In a grinder's power feed, a rocker swings about the axis of a ratchet 8 to 160 times a minute. Design the pawl that moves the ratchet on by one tooth a stroke.

The ratchet is 200 mm across and has 50 teeth, 7 mm deep. Their faces are radial, their backs slope at 61 degrees to the faces, and the roots have a radius of 1.5 mm. The pawl's pivot on the rocker is a shoulder 11.95 mm across and 16 mm long.

From the rocker's face, a fixed shield lies at 1 to 5 mm and the ratchet at 6 to 16 mm. The parked pawl must rest on the shield's flat top, 102 mm above the axis and from 18 mm left to 3 mm right of it. The pivot is then 59.5 mm left of the axis and 115.2 mm above it.

Stalled at mid-stroke, the motor gives 9 N m / 26 mm × 200 / 95 = 730 N at the tooth. Yearly need: six.

The pawl lies above the ratchet, so its own weight drops it into the teeth and it needs no spring. It is laser-cut from C45 plate. The nose is induction hardened, because it slides over the shield and strikes a tooth at every stroke.

It is 15 mm thick, which leaves 0.5 mm at each side on the 16 mm shoulder. That width reaches over the shield and covers 9.5 mm of the ratchet's 10 mm, so one nose serves both.

From the eye to the nose's centre is 60 mm. When parked, the nose then stands almost over the axis, on the shield's flat. At work it lies lower than a tangent through the pivot would put it, so the push on the radial face draws it into the tooth.

The nose is a wedge of 45 degrees, which fits into the 61 degree gap, with the root's radius of 1.5 mm. The 12 mm eye is reamed and honed, and carries 730 / (12 × 15) = 4.1 MPa.

The model, in FreeCAD:

```python
"""Feed pawl. Falls by its weight; the nose is a wedge of 45 degrees.

The origin is the eye's centre, on the pawl's face toward the rocker; x points to the nose's centre, and z away from the rocker.
"""

import math
import FreeCAD as App
import Part
from FreeCAD import Vector

PAWL_NOSE = 1.5
PAWL_REACH = 60
LINK_THICK = 15
PIVOT_SIZE = (12, 16)


def outline(points):
    """A face through (u, v, corner radius)."""
    corners = [Vector(u, v, 0) for u, v, r in points]
    arcs = []
    for i, corner in enumerate(corners):
        radius = points[i][2]
        to_last = (corners[i - 1] - corner).normalize()
        to_next = (corners[(i + 1) % len(corners)] - corner).normalize()
        half = to_last.getAngle(to_next) / 2
        setback = radius / math.tan(half)
        middle = (to_last + to_next).normalize() * (radius / math.sin(half) - radius)
        arcs.append((corner + to_last * setback, corner + middle, corner + to_next * setback))
    edges = []
    for i, (start, middle, end) in enumerate(arcs):
        edges.append(Part.LineSegment(arcs[i - 1][2], start).toShape())
        edges.append(Part.Arc(start, middle, end).toShape())
    return Part.Face(Part.Wire(edges))


def ray(length, angle):
    a = math.radians(angle)
    return Vector(length * math.cos(a), length * math.sin(a), 0)


point = Vector(PAWL_REACH, 0, 0) - ray(PAWL_NOSE / math.sin(math.radians(22.5)), 137.5)
brow, chin = point + ray(24, 115), point + ray(22, 160)
part = outline([
    (point.x, point.y, PAWL_NOSE),
    (brow.x, brow.y, 5),
    (-13, 13, 12),
    (-13, -13, 12),
    (12, -13, 11),
    (20, 5, 6),
    (chin.x, chin.y, 10),
]).extrude(Vector(0, 0, LINK_THICK))
part = part.cut(Part.makeCylinder(PIVOT_SIZE[0] / 2, LINK_THICK))

result = part
Part.show(result)
```
